A handling unit of 11 kg stands on this piece, which ties its column to a machine table; 60 are needed a year. Measured from the middle, the column's 86 x 44 mm foot lands on top with four M5 screws at ±35 by ±15.5 mm and two 5 mm dowels at ±15 mm on the long centreline, each reaching 6 mm down, while two M6 cap screws with 10 mm heads must pass up into the column from below at ±30 mm. The table offers four M8 screws from below at ±105 by ±35 mm and two 5 mm dowels at ±105 mm, standing 10 mm proud; the lane is 120 mm wide, and a jam can tip the unit with 145 N m.

The table's holes set the outline. At 250 x 100 mm there are 20 mm beyond the M8 holes at the ends and 15 mm at the sides, inside the 120 mm lane.

Threads set the thickness. An M8 thread 13 mm deep needs a core hole of almost 17 mm, so 20 mm keeps it blind and the top closed. Bending is minor: 145 N m over 210 mm is 690 N at a bolt row, 62 mm from the foot, or about 6 MPa.

I mill it from 6061 plate, underside and outline first, then the top, and anodise it. The dowel holes are reamed and blind. Two 11 mm holes go right through, so the M6 heads and their key pass up into the column. The outer edges have 1 mm chamfers for handling.

The model, in FreeCAD:

```python
"""Base plate."""

import FreeCAD as App
import Part
from FreeCAD import Vector

PITCH = {2.5: 0.45, 3: 0.5, 4: 0.7, 5: 0.8, 6: 1, 8: 1.25}  # ISO coarse threads
LEAD = 0.3  # lead-in at a hole's mouth
DOWEL_D, DOWEL_L, DOWEL_IN, DOWEL_X = 5, 16, 10, 15  # ISO 8734, m6 in blind H7 holes at both ends of the column
DOWEL_OUT = DOWEL_L - DOWEL_IN
BASE_L, BASE_W, BASE_T, BASE_R, BASE_EDGE = 250, 100, 20, 2, 1
BENCH_X, BENCH_Y, BENCH_THREAD = 105, 35, 13  # four blind M8 and two dowel holes in the underside, for the machine's table
FOOT_X, FOOT_Y, FOOT_THREAD = 35, 15.5, 12
COLUMN_X = 30
COLUMN_SINK_D = 11
SIDES = (-1, 1)


def four(x, y):
    return [(i * x, j * y) for i in SIDES for j in SIDES]


BENCH_HOLES, BENCH_DOWELS = four(BENCH_X, BENCH_Y), [(s * BENCH_X, 0) for s in SIDES]


def thread(size, deep):
    """The steps of a blind tapped hole: the thread, and its core three pitches deeper."""
    return (size, deep), (round(size - PITCH[size], 1), deep + 3 * PITCH[size])


def hole(*steps, lead=LEAD):
    """A stepped hole below z = 0, from (diameter, depth) pairs, with a 45 degree lead-in."""
    outline, level = [(0, 0), (steps[0][0] / 2 + lead, 0)], lead
    for d, deep in steps:
        outline += [(d / 2, -level), (d / 2, -deep)]
        level = deep
    outline += [(0, -level), (0, 0)]
    profile = Part.Face(Part.makePolygon([Vector(x, 0, z) for x, z in outline]))
    return profile.revolve(Vector(0, 0, 0), Vector(0, 0, 1), 360)


def dowel_hole(deep, d=DOWEL_D):
    """Reamed for that much of a dowel, and blind."""
    return hole((d, deep + 0.5), (round(d - 0.2, 1), deep + 1.5))


def in_top(cutter, points):
    """Copies of a hole in the top face."""
    return [cutter.translated(Vector(x, y, BASE_T)) for x, y in points]


def in_underside(cutter, points):
    """Copies of a hole in the underside, turned to go up."""
    turned = cutter.rotated(Vector(0, 0, 0), Vector(1, 0, 0), 180)
    return [turned.translated(Vector(x, y, 0)) for x, y in points]


plate = Part.makeBox(BASE_L, BASE_W, BASE_T, Vector(-BASE_L / 2, -BASE_W / 2, 0))
plate = plate.makeFillet(BASE_R, [e for e in plate.Edges if e.BoundBox.ZLength > BASE_T / 2])
plate = plate.makeChamfer(BASE_EDGE, [e for e in plate.Edges if abs(e.CenterOfMass.z - BASE_T / 2) > BASE_T / 4])

holes = in_top(hole(*thread(5, FOOT_THREAD)), four(FOOT_X, FOOT_Y))
holes += in_top(dowel_hole(DOWEL_OUT), [(s * DOWEL_X, 0) for s in SIDES])
holes += in_underside(hole((COLUMN_SINK_D, BASE_T)), [(s * COLUMN_X, 0) for s in SIDES])
holes += in_underside(hole(*thread(8, BENCH_THREAD)), BENCH_HOLES)
holes += in_underside(dowel_hole(DOWEL_IN), BENCH_DOWELS)

result = plate.cut(holes)
Part.show(result)
```
